This part hangs a soft pneumatic gripper from a robot post and feeds air into its silicone finger body. Heights are measured down from the post's end face, on the post's axis.

- Post: 12 mm in diameter, M5 x 0.8 hole 8 mm deep, no air.
- Two M5 fittings, interchangeable, on one cross axis 4 mm down, seating 6 mm either side of the post's axis. Threads 4.5 and 5.4 mm long, each with a 3.9 x 1.2 mm relief carrying a 3.7 x 1 mm O-ring. The inlet's bore is 2.5 mm.
- Finger body: top at 8.2 mm; mouth 9.2 mm in diameter and 5 mm long; behind it a seat of 11.4 mm, 1.7 mm long, narrowing to 9.2 mm over 1.1 mm. Two keys in the seat, 4 mm wide with R1.2 tops, start 0.7 mm below the lip, in line with the fittings. They must fix its direction.
- The body is changed by hand and must stay on and seal from -80 to 160 kPa.
- Nothing below 18 mm; mass up to 11 g.
- 3,000 a year.

I turn it from 12 mm hexagon brass bar, then cross-drill, slot, tap and nickel plate it. Brass threads stand repeated changes, and the flats give the fittings their seats and a spanner its grip.

The stud is solid and 6 mm long, so it cannot bottom in the post. One tapped cross bore makes both ports. Glands of 5.5 x 1.3 mm squeeze each O-ring by 20% on its relief, whatever the torque.

The finger body snaps over an 11.8 mm bead on a 9.4 mm neck. At 160 kPa the air pushes it off with 17 N, which presses its lip on the bead's flat back. A 10.4 mm half-round rib stretches the mouth by 13% and seals under vacuum. The bead's nose tapers to 8.6 mm to lead it in. Two 4 mm slots take the keys and leave the top 0.7 mm of the bead whole.

A 4 mm air bore opens to 7.8 mm in the spigot. This saves about 2.3 g; without it the part would weigh about 11.5 g, over the limit.

The part in CadQuery (millimetres):

```python
"""Connector block: z = 0 is the underside of its hexagon, and the post's end face is z = 8. The beak is the finger body."""

import math
import cadquery as cq

LIP_T = 5  # keeps the beak behind the bead at the pressure limit
KEY_W = 4  # two keys in the seat fill the bead's slots, and set the closing direction along the ports
KEY_R = 1.2  # their round tops lead them in
KEY_DROP = 0.7  # under the back of the bead, which stays a whole ring
THREAD_D = 5
THREAD_CHAMFER = 0.5
RELIEF_D = 3.9
RELIEF_L = 1.2
HEX_EDGE_BREAK = 0.15  # the blunt corners of drawn hexagon bar
BLOCK_AF = 12
BLOCK_H = 8
BLOCK_CHAMFER = 0.15
SEAM = 0.2
STUD_L = 6
PORT_H = BLOCK_H / 2
NECK_D = 9.4
NECK_L = SEAM + LIP_T
RIB_R = 0.5  # half-round rib in the middle of the neck: it stretches the mouth by 13% and seals
BEAD_D = 11.8  # the largest that cleans up on the bar; the air presses the lip on its back, a second seal
BEAD_L = 3.3
SPIGOT_L = NECK_L + BEAD_L
BEAD_LAND = 1.7
BEAD_R = 0.2
NOSE_D = 8.6
AIR_BORE_D = 4
SPIGOT_BORE_D = 7.8
SPIGOT_BORE_L = 8.5
DRILL_POINT = 140
GLAND_D = 5.5  # squeezes the O-ring by a fifth on the thread's relief, whatever the tightening torque
GLAND_L = 1.3
GLAND_LEAD_IN = 0.3
GLAND_LEAD_ANGLE = 30


def tan(degrees):
    return math.tan(math.radians(degrees))


def key_outline(bead_back):
    """Section of the beak's keys and of the bead's slots, under the height of the bead's back."""
    height = BEAD_L + KEY_R
    outline = cq.Sketch().rect(KEY_W, height).vertices().fillet(KEY_R)
    return cq.Workplane("YZ", origin=(0, 0, bead_back - KEY_DROP - height / 2)).placeSketch(outline)


def hexagon(across_flats, z0, z1, chamfer_0, chamfer_1):
    """A length of hexagon bar with flats toward x, its corners turned off at 30 degrees to each end face."""
    corner = across_flats / 2 / math.cos(math.radians(30))
    bar = (
        cq.Workplane("XY", origin=(0, 0, z0))
        .polygon(6, 2 * corner)
        .extrude(z1 - z0)
        .edges("|Z")
        .chamfer(HEX_EDGE_BREAK)
        .rotate((0, 0, 0), (0, 0, 1), 30)
    )
    for z, size in ((z0, chamfer_0), (z1, -chamfer_1)):
        width = abs(size) / tan(30)
        if size:
            bar = bar.cut(
                cq.Workplane("XZ")
                .polyline([(corner - width, z), (corner + width, z), (corner + width, z + 2 * size)])
                .close()
                .revolve(360, (0, 0, 0), (0, 1, 0))
            )
    return bar


def threaded_end(length):
    """An M5 end from z = 0 downward, with its relief and lead-in."""
    r = THREAD_D / 2
    return (
        cq.Workplane("XZ")
        .polyline([
            (0, 0), (0, -length), (r - THREAD_CHAMFER, -length), (r, THREAD_CHAMFER - length),
            (r, -RELIEF_L - (r - RELIEF_D / 2) * tan(30)), (RELIEF_D / 2, -RELIEF_L), (RELIEF_D / 2, 0),
        ])
        .close()
        .revolve(360, (0, 0, 0), (0, 1, 0))
    )


block = hexagon(BLOCK_AF, 0, BLOCK_H, BLOCK_CHAMFER, BLOCK_CHAMFER)

# Solid mounting stud
block = block.union(threaded_end(STUD_L).rotate((0, 0, 0), (1, 0, 0), 180).translate((0, 0, BLOCK_H)))

# Spigot: neck with its sealing rib, rounded bead and lead-in cone
spigot = (
    cq.Sketch()
    .polygon([
        (0, 0), (0, -SPIGOT_L), (NOSE_D / 2, -SPIGOT_L), (BEAD_D / 2, -NECK_L - BEAD_LAND),
        (BEAD_D / 2, -NECK_L), (NECK_D / 2, -NECK_L), (NECK_D / 2, 0), (0, 0),
    ])
    .vertices(">X")
    .fillet(BEAD_R)
)
block = block.union(
    cq.Workplane("XZ")
    .placeSketch(spigot)
    .revolve(360, (0, 0, 0), (0, 1, 0))
    .union(
        cq.Workplane("XZ")
        .center(0, -NECK_L / 2)
        .moveTo(NECK_D / 2, 0)
        .circle(RIB_R)
        .revolve(360, (0, 0, 0), (0, 1, 0))
    )
)

# Slots for the beak's keys
block = block.cut(key_outline(-NECK_L).extrude(BEAD_D, both=True))

# Both ports are one tapped cross bore, with a gland at each end
block = block.cut(
    cq.Workplane("YZ", origin=(0, 0, PORT_H)).circle(THREAD_D / 2).extrude(BLOCK_AF, both=True)
)
for plane, side in (("ZY", -1), ("YZ", 1)):
    block = block.copyWorkplane(cq.Workplane(plane, origin=(side * BLOCK_AF / 2, 0, PORT_H))).cskHole(
        GLAND_D, GLAND_D + 2 * GLAND_LEAD_IN * tan(GLAND_LEAD_ANGLE), 2 * GLAND_LEAD_ANGLE, GLAND_L
    )

# Air bore, from the cross bore down through the spigot
point = (SPIGOT_BORE_D - AIR_BORE_D) / 2 / tan(DRILL_POINT / 2)
block = block.cut(
    cq.Workplane("XZ", origin=(0, 0, -SPIGOT_L))
    .polyline([
        (0, 0), (SPIGOT_BORE_D / 2, 0), (SPIGOT_BORE_D / 2, SPIGOT_BORE_L), (AIR_BORE_D / 2, SPIGOT_BORE_L + point),
        (AIR_BORE_D / 2, SPIGOT_L + PORT_H), (0, SPIGOT_L + PORT_H),
    ])
    .close()
    .revolve(360, (0, 0, 0), (0, 1, 0))
)

result = block
```
